On its charging dock a robot meets three sprung pins, one above another, 15 mm apart. Each pin needs a contact on the robot's plastic skirt, and that contact is your part.

Measure from the skirt's outer face at the pin's nominal position. The skirt is 3.8 mm thick there and curves at a radius of about 245 mm. Its seat will be moulded to suit the contact. The robot may arrive 12 mm to either side. A contact carries 5 A at 29.2 V. Inside, up to two separate wires must plug onto it with standard 6.3 mm push-on receptacles, one from the dock circuit and one from a charging socket.

A caster swings behind, so the contact itself may reach no deeper than 18 mm from the outer face. Leave at least 5 mm between neighbouring contacts. Pins rub at every docking, and floors are mopped. 6,000 a year.

One bent strip can be both the contact and its two terminals. It is a staple 36 mm long: the face lies in the skirt and the two legs pass through it. Each leg is 6.3 x 0.8 mm, the size of the standard push-on tab, so nothing is soldered or riveted. On plain square legs a receptacle would start badly, and friction alone would hold the wires on a moving robot. So each leg has the corners of its tip cut off by 1 mm at 45°, and a 1.8 mm hole on its middle line, 4 mm from the tip, for the receptacle's dimple to latch into. Beside the hole 3.6 mm² remain, or 1.4 A/mm² at 5 A.

The face keeps about 33 mm flat between its bends and covers the 12 mm docking error to each side. At 6.3 mm wide it leaves 8.7 mm to its neighbours. The legs reach 14 mm behind the seat, enough for the receptacles inside the wall, and end about 15 mm from the outer face.

Brass C260 bends well and conducts well. The section is 5 mm², so 5 A means 1 A/mm². It is laser cut, bent twice at an inside radius of 0.8 mm and tumbled, then plated with 5 µm of nickel against wear and mop water. It is bonded into its seat.

The model, in CadQuery:

```python
"""Charging strip. z = 0 is the floor of its seat, 1.2 mm behind the skirt's outer face; +Z points out of the robot, and Y is upright."""

import cadquery as cq

CONTACT_L = 36
CONTACT_W = 6.3
CONTACT_T = 0.8
CONTACT_LEG = 14
TAB_BEVEL = 1  # off each corner of a leg's tip, so that a receptacle starts easily
TAB_HOLE, TAB_HOLE_AT = 1.8, 4  # the receptacle's dimple latches into it: diameter, distance from the tip

outer = CONTACT_L / 2
inner = outer - CONTACT_T

# A strip bent to an inside radius of one thickness.
contact = (
    cq.Workplane("XZ")
    .polyline([
        (-outer, -CONTACT_LEG), (-outer, CONTACT_T), (outer, CONTACT_T), (outer, -CONTACT_LEG),
        (inner, -CONTACT_LEG), (inner, 0), (-inner, 0), (-inner, -CONTACT_LEG),
    ])
    .close()
    .extrude(CONTACT_W / 2, both=True)
    .edges("|Y and (not (>Z or <Z))").fillet(CONTACT_T)
    .edges("|Y and >Z").fillet(2 * CONTACT_T)
)

tab_holes = (
    cq.Workplane("YZ")
    .center(0, TAB_HOLE_AT - CONTACT_LEG)
    .circle(TAB_HOLE / 2)
    .extrude(CONTACT_L, both=True)
)

result = contact.cut(tab_holes).edges("|X and <Z").chamfer(TAB_BEVEL)
```
